This piece keeps a robot's battery from sliding out behind, and holds two sensors that watch for stairs. It comes off whenever the battery is changed.

Datum: the base plate's top, at the middle of the battery's rear face; x across, y aft, z up.

- Battery: 5 kg, 147 mm wide, underside at z 6. Its handle begins at z 41 and must stay free.
- Hardest start on a ramp: 20 N aft on this piece.
- M4 threads in the plate at x ±20, y 38, reached from above.
- Two sensors with M12 × 1 bodies and 18 mm nuts look straight down at x ±58, y 46, through plate slots that are open aft.
- Nothing may stand aft of y 60.
- Needed: 200 a year.

One bend does both jobs: an upright leg behind the battery, and a foot on the plate that carries the sensors. It is laser-cut from 2 mm mild steel, bent and zinc-plated.

The leg is 26 mm high. It covers 20 mm of the battery's face and ends 15 mm below the handle. With 20 N at its top edge, the 136 mm wide leg bears 20 × 25 / 91 mm³ = 5.5 MPa.

The foot reaches 56 mm aft, 4 mm inside the limit. Two 4.5 mm holes take the screws, and two 12.5 mm holes take the sensors, each clamped between its nuts. Because the plate's slots are open aft, the foot and both sensors draw straight back as one unit. The fitter undoes two screws, and the sensors keep their height setting.

The part in FreeCAD (millimetres):

```python
"""Battery stop. It shuts the battery in behind, and comes off with the two rear cliff sensors."""

import math

import FreeCAD as App
import Part
from FreeCAD import Vector


def pairs(*points):
    """Each point and its mirror image across x = 0."""
    return [(side * x, *rest) for x, *rest in points for side in SIDES]


SIDES = (1, -1)  # left, right
CLEAR = {3: 3.4, 4: 4.5, 5: 5.5, 6: 6.6, 8: 9}  # clearance holes
SHEET = 2  # plain brackets, bent at a radius of one thickness
REAR_CLIFF_SENSORS = pairs((58, 226))
CLIFF_HOLE = 12.5
BATTERY = (147, 260, 85)
BATTERY_Y = 50
BATTERY_END = BATTERY_Y + BATTERY[1] / 2
BATTERY_STOP = (136, 56, 26)
BATTERY_STOP_SCREWS = pairs((20, 38))


def folded(x, depth, height, thickness=SHEET, bend=1):
    """The section of a sheet bent up at y = 0, in the plane at x. bend: the inner radius, in thicknesses."""
    inner = bend * thickness
    outer = inner + thickness
    middle = math.sqrt(0.5)

    def at(y, z):
        return Vector(x, y, z)

    def corner(radius):
        return at(outer - radius * middle, outer - radius * middle)

    edges = [
        Part.LineSegment(at(0, height), at(0, outer)),
        Part.Arc(at(0, outer), corner(outer), at(outer, 0)),
        Part.LineSegment(at(outer, 0), at(depth, 0)),
        Part.LineSegment(at(depth, 0), at(depth, thickness)),
        Part.LineSegment(at(depth, thickness), at(outer, thickness)),
        Part.Arc(at(outer, thickness), corner(inner), at(thickness, outer)),
        Part.LineSegment(at(thickness, outer), at(thickness, height)),
        Part.LineSegment(at(thickness, height), at(0, height)),
    ]
    return Part.Face(Part.Wire([edge.toShape() for edge in edges]))


def moved(points, x=0, y=0):
    return [(px + x, py + y) for px, py in points]


def holes(groups):
    """Cylinders through the sheet for (diameter, places) groups."""
    return [
        Part.makeCylinder(diameter / 2, 3 * SHEET, Vector(x, y, -SHEET))
        for diameter, places in groups
        for x, y in places
    ]


width, depth, height = BATTERY_STOP
section = folded(-width / 2, depth, height)
pattern = holes([(CLEAR[4], BATTERY_STOP_SCREWS), (CLIFF_HOLE, moved(REAR_CLIFF_SENSORS, y=-BATTERY_END))])
stop = section.extrude(Vector(width, 0, 0)).cut(pattern)

result = stop
Part.show(result)
```
